Behind the front of a massage robot's skirt a depth camera watches for people's feet. It needs a dark pane that hides it but lets its infrared light through. Quantity: 200 a year.

Heights are from the floor, and depths from the cart's middle. The pane is carried by a printed trim, 212 wide, from 84 to 171 high. The trim's opening is 189 wide at the foot, 175 at the top, and runs from 95 to 160 high.

The trim follows the skirt, whose face lies 287 out at 70 high, 285 at 110, 279 at 145 and 269 at 170. The trim's back is 6.1 inside that face. It is straight from side to side.

The camera's front stands 270 out, between 100 and 128 high. The plate under it is 260 wide and stands 274 out, between 98 and 100 high. Expect shoes, mops and disinfectant.

Black acrylic that passes infrared does both jobs, hiding the camera and letting it see, without a coating that a mop could scratch off.

The pane bends in one direction only, so a sheet formed in a shallow tool and trimmed is enough. A flat pane would not lie on the curved trim, and the gap would have to be filled with adhesive.

I make it 2 mm thick. With 0.1 mm of adhesive in front, its back still clears the camera's upper edge by about 4 mm, and the plate under the camera, the tightest place, by about 3.5 mm.

The outline is a plain rectangle as large as the trim, 212 wide and 87 high. It overlaps the opening by at least 11 mm all round, which gives a broad bond against kicks and keeps the pane's edge out of sight. No holes are needed, so no drilled edge starts a crack. Disinfectant still can: alcohol crazes acrylic that holds stress from forming and trimming. The pane must therefore be annealed at about 80 °C after it is trimmed, and the cleaning instructions must ask for a disinfectant without alcohol.

CAD program (FreeCAD, mm):

```python
"""Window."""

import math
import FreeCAD as App
import Part
from FreeCAD import Vector

BASE_HALF = 291.5
SHELL_WALL = 3
SKIRT = [(26, 288, 90), (70, 287, 92), (110, 285, 96), (145, 279, 101), (170, 269, 107), (188, 254, 112)]
BOND_LINE = 0.1
WINDOW = [(-98, 92), (98, 92), (90, 163), (-90, 163)]  # y and z
WINDOW_TRIM = 3
PANE = 2
PANE_LAP = 8
PANE_DEPTH = SHELL_WALL + WINDOW_TRIM + 2 * BOND_LINE


def rounded_square(half, corner, z):
    c = half - corner
    up = Vector(0, 0, 1)
    return Part.Wire([
        Part.makeLine(Vector(half, -c, z), Vector(half, c, z)),
        Part.makeCircle(corner, Vector(c, c, z), up, 0, 90),
        Part.makeLine(Vector(c, half, z), Vector(-c, half, z)),
        Part.makeCircle(corner, Vector(-c, c, z), up, 90, 180),
        Part.makeLine(Vector(-half, c, z), Vector(-half, -c, z)),
        Part.makeCircle(corner, Vector(-c, -c, z), up, 180, 270),
        Part.makeLine(Vector(-c, -half, z), Vector(c, -half, z)),
        Part.makeCircle(corner, Vector(c, -c, z), up, 270, 360),
    ])


def skirt_skin(wall):
    sections = []
    for k, (z, half, corner) in enumerate(SKIRT):
        below, above = SKIRT[max(k - 1, 0)], SKIRT[min(k + 1, len(SKIRT) - 1)]
        lean = math.atan2(below[1] - above[1], above[0] - below[0]) if k else 0
        inset = wall * math.cos(lean)
        sections.append(rounded_square(half - inset, corner - inset, z - wall * math.sin(lean)))
    return Part.makeLoft(sections, True, False, False, 8)


depth = PANE_DEPTH
thickness = PANE

(half, low), (_, high) = WINDOW[1:3]
width = 2 * (half + PANE_LAP)
layer = Part.makeBox(120, width, high - low + 2 * PANE_LAP,
                     Vector(-BASE_HALF - 60, -width / 2, low - PANE_LAP))
layer = layer.common(skirt_skin(depth))
layer = layer.cut(skirt_skin(depth + thickness))

result = layer
Part.show(result)
```
